A sectional tow rod of 10 mm square carbon tube, with 1 mm corners, is joined by union nuts. Each upper section plugs 17 mm into a socket, and needs a shoulder there, which rests on the socket's flat rim and which the nut can press down. The nut has a 17 mm bore and an inward lip with a 14 mm hole, and its length will be made to suit this part. Up to 149 N pulls along the rod and up to 6 N m bends it at the joint; it is splashed with fresh or brackish water; each rod has two such joints, so 300 are needed a year.

Carbon tube can't carry a thread or a machined shoulder, so the shoulder is a separate ring, bonded on. I turn it from 6061, broach it square and then anodise it all over, the bore too: where brackish water creeps into the joint, bare aluminium corrodes against carbon, and the glue lifts off it.

The outside is 16.4 mm, which runs freely in the nut's 17 mm bore and gives the lip a seat about 1 mm wide all round. The 10.2 mm square bore leaves 0.1 mm of glue on each face; the wall is 3.1 mm over the flats and about 1.4 at the corners.

At 26 mm long it has some 1,000 mm² of bond, so 149 N loads the glue with only 0.15 MPa. The length serves the bending, which presses on the glued faces with at most 6 × 6,000 / (26² × 10) = 5.3 MPa. The lower face is left flat and sharp to sit fully on the socket's rim. The upper end has a 0.3 mm chamfer outside and a lead-in to the bore.

The model, in CadQuery:

```python
"""Coupling collar."""

import cadquery as cq

GLUE_GAP = 0.1
EDGE = 0.5
SLEEVE_EDGE = 0.3
ROD_W = 10
ROD_CORNER = 1
COLLAR_D = 16.4
COLLAR_L = 26
FAR = 100  # beyond any wall


def revolved(outline):
    """A turned shape from its half section: (radius, z) corners."""
    return cq.Workplane("XZ").polyline(outline).close().revolve(360, (0, 0), (0, 1))


SQUARE_BORE = ROD_W + 2 * GLUE_GAP


def square_bored(outline):
    """A turned piece, broached for the rod."""
    broach = (
        cq.Workplane("XY")
        .rect(SQUARE_BORE, SQUARE_BORE)
        .extrude(FAR)
        .edges("|Z")
        .fillet(ROD_CORNER)
    )
    return revolved(outline).cut(broach)


outside, mouth = COLLAR_D / 2, SQUARE_BORE / 2 + EDGE

result = square_bored([
    (0, 0),
    (outside, 0),
    (outside, COLLAR_L - SLEEVE_EDGE),
    (outside - SLEEVE_EDGE, COLLAR_L),
    (mouth, COLLAR_L),
    (0, COLLAR_L - mouth),
])
```
